- Clamps one corner of a processor cooler to the socket, and stays with the cooler when undone.
- Datum: the nut's lower face, on an aluminium seat with a 5 mm hole.
- Stud: M4, from below, pulling with 300 N for years.
- Driver: T30 from above, at 0.9 N m.
- Holder round the nut: a room 9.2 across up to 6 above the seat, then a lip with an 8.0 bore, up to 8 above the seat. The nut enters from below, turns freely, and must be able to rise 3.
- Above, once the nut is tight: a fan, whose lower edges lie 17.7 over the seat. The fan is off while nuts are worked.
- The socket's contacts and a circuit board lie open close by during fitting.
- The seat reaches about 80 °C.
- Needed: 80,000 a year.

A lasting load on a warm seat beside open contacts suggests a plastic that creeps little and doesn't conduct: PPS-GF40, moulded with its core hole and then tapped.

The foot flange is 8.8 across and 3 high, so the lip catches it after a rise of 3. It presses on the seat with 300/(π/4 × (8.8² − 5²)) = 7 MPa.

The sleeve is 7.6 across with a little draft, and runs freely in the lip. At 17 high it brings the recess well above the holder and stays 0.7 below the fan's lower edges. The six-lobe recess is 4.5 deep. Below it the bore is threaded M4, and a cone 5 wide at the mouth finds the stud.

The wall beside the recess is only about 0.7 thick. That is the weak spot, to be tested at 0.9 N m.

CAD program (CadQuery, mm):

```python
"""Load nut."""

from math import acos, cos, radians, sin, tan
import cadquery as cq

DRAFT = 0.6
NUT_D = 7.6
NUT_H = 17
NUT_FLANGE_D = 8.8
NUT_FLANGE_H = 3
NUT_THREAD, NUT_MOUTH = 4, 5  # M4 for the socket's stud, behind a cone that finds it
T30_A, T30_B, T30_DEPTH = 5.7, 4.1, 4.5  # six-lobe recess T30, ISO 10664


def lean(depth):
    """What a drafted wall gives way over that depth."""
    return depth * tan(radians(DRAFT))


def six_lobe(z, grow):
    """The recess's outline at height z, its walls moved outward by grow."""
    outer, flute, centre = T30_A / 2 + grow, 1 - grow, T30_B / 2 + 1
    half = acos((outer**2 + centre**2 - flute**2) / (2 * outer * centre))  # from a flute's middle to its corner

    def polar(r, angle):
        return r * cos(angle), r * sin(angle)

    outline = cq.Workplane("XY", origin=(0, 0, z)).moveTo(*polar(outer, -half))
    for i in range(6):
        a = radians(60 * i)
        outline = (
            outline
            .threePointArc(polar(centre - flute, a), polar(outer, a + half))
            .threePointArc(polar(outer, a + radians(30)), polar(outer, a + radians(60) - half))
        )
    return outline.close().val()


top, floor = NUT_D / 2 - lean(NUT_H - NUT_FLANGE_H), NUT_H - T30_DEPTH

recess = cq.Solid.makeLoft([six_lobe(floor, 0), six_lobe(NUT_H, lean(T30_DEPTH))])

nut = (
    cq.Workplane("XZ")
    .polyline([
        (NUT_THREAD / 2, (NUT_MOUTH - NUT_THREAD) / 2),
        (NUT_MOUTH / 2, 0),
        (NUT_FLANGE_D / 2, 0),
        (NUT_FLANGE_D / 2, NUT_FLANGE_H),
        (NUT_D / 2, NUT_FLANGE_H),
        (top, NUT_H),
        (T30_A / 2 + 0.1, NUT_H),
        (T30_B / 2 - 0.1, NUT_H - 1.2),
        (NUT_THREAD / 2, floor),
    ])
    .close()
    .revolve(360, (0, 0, 0), (0, 1, 0))
    .cut(cq.Workplane(obj=recess))
)

result = nut
```
